A bought swivel caster, 85 mm high, must hang from a base plate whose underside is 125 mm above the floor. Measured from the swivel's axis, the plate has two 6.6 mm holes 17.5 mm to either side, across the direction of travel, and the head of an M8 socket screw, 13 mm wide and 8 mm high, hangs down in the middle. The caster's top plate is 47 mm square, with four M5 holes on a 35 mm square. A steel bracket passes 27 mm from the axis. When the robot is about to tip, the caster carries 400 N, and a floor joint can push it back with 200 N at the floor. 400 a year.

The gap to fill is 125 - 85 = 40 mm, and the load is small: 400 N on some 2,300 mm² is 0.2 MPa. So the cheapest shape will do, a length sawn from 50 mm square 6061 bar. That size covers the 47 mm caster plate and stays 2 mm clear of the bracket.

The top has two M6 threads and the foot four M5, all 12 mm deep, so nothing needs a nut. Since the core holes are 16 mm deep from each end, they don't meet. A 16 mm hole down the middle clears the screw head; drilled right through, it needs no set depth.

The 200 N push at the floor makes 25 N m at the base plate. Levered over the block's edge, 25 mm from the screws, that is 500 N for each M6, which is little.

CAD program (FreeCAD, mm):

```python
"""Caster leg. z = 0 is its top, at the base plate's underside, 125 mm above the floor; the swivel's axis is the z axis, and x runs along travel."""

import FreeCAD as App
import Part
from FreeCAD import Vector

CASTER = dict(x=-218, y=196, d=75, w=25, trail=25, height=100, plate=60, holes=46, screw=6, head=49, t=2.5, relief=16)
SMALL_CASTER = dict(x=200, y=207, d=60, w=18, trail=18, height=85, plate=47, holes=35, screw=5, head=39, t=2, block=50)  # the caster under this leg; block is the leg's width
BASE_Z = 125
SIDES = (-1, 1)
UP, DOWN = Vector(0, 0, 1), Vector(0, 0, -1)
HOME = [Vector(0, 0, 0)]


def square(pitch, z=0):
    return [Vector(a * pitch / 2, b * pitch / 2, z) for a in (-1, 1) for b in (-1, 1)]


LEG_H = BASE_Z - SMALL_CASTER["height"]
LEG_TOP_HOLES, LEG_FOOT_HOLES = [Vector(0, s * SMALL_CASTER["holes"] / 2, 0) for s in SIDES], square(SMALL_CASTER["holes"], -LEG_H)


def drill(shape, places, d, depth, direction=DOWN):
    return shape.cut([Part.makeCylinder(d / 2, depth, place, direction) for place in places])


block = SMALL_CASTER["block"]
leg = Part.makeBox(block, block, LEG_H, Vector(-block / 2, -block / 2, -LEG_H))
for holes, thread, core, direction in ((LEG_TOP_HOLES, 6, 5, DOWN), (LEG_FOOT_HOLES, 5, 4.2, UP)):
    leg = drill(leg, holes, thread, 12, direction)
    leg = drill(leg, holes, core, 16, direction)
leg = drill(leg, HOME, CASTER["relief"], LEG_H)

result = leg
Part.show(result)
```
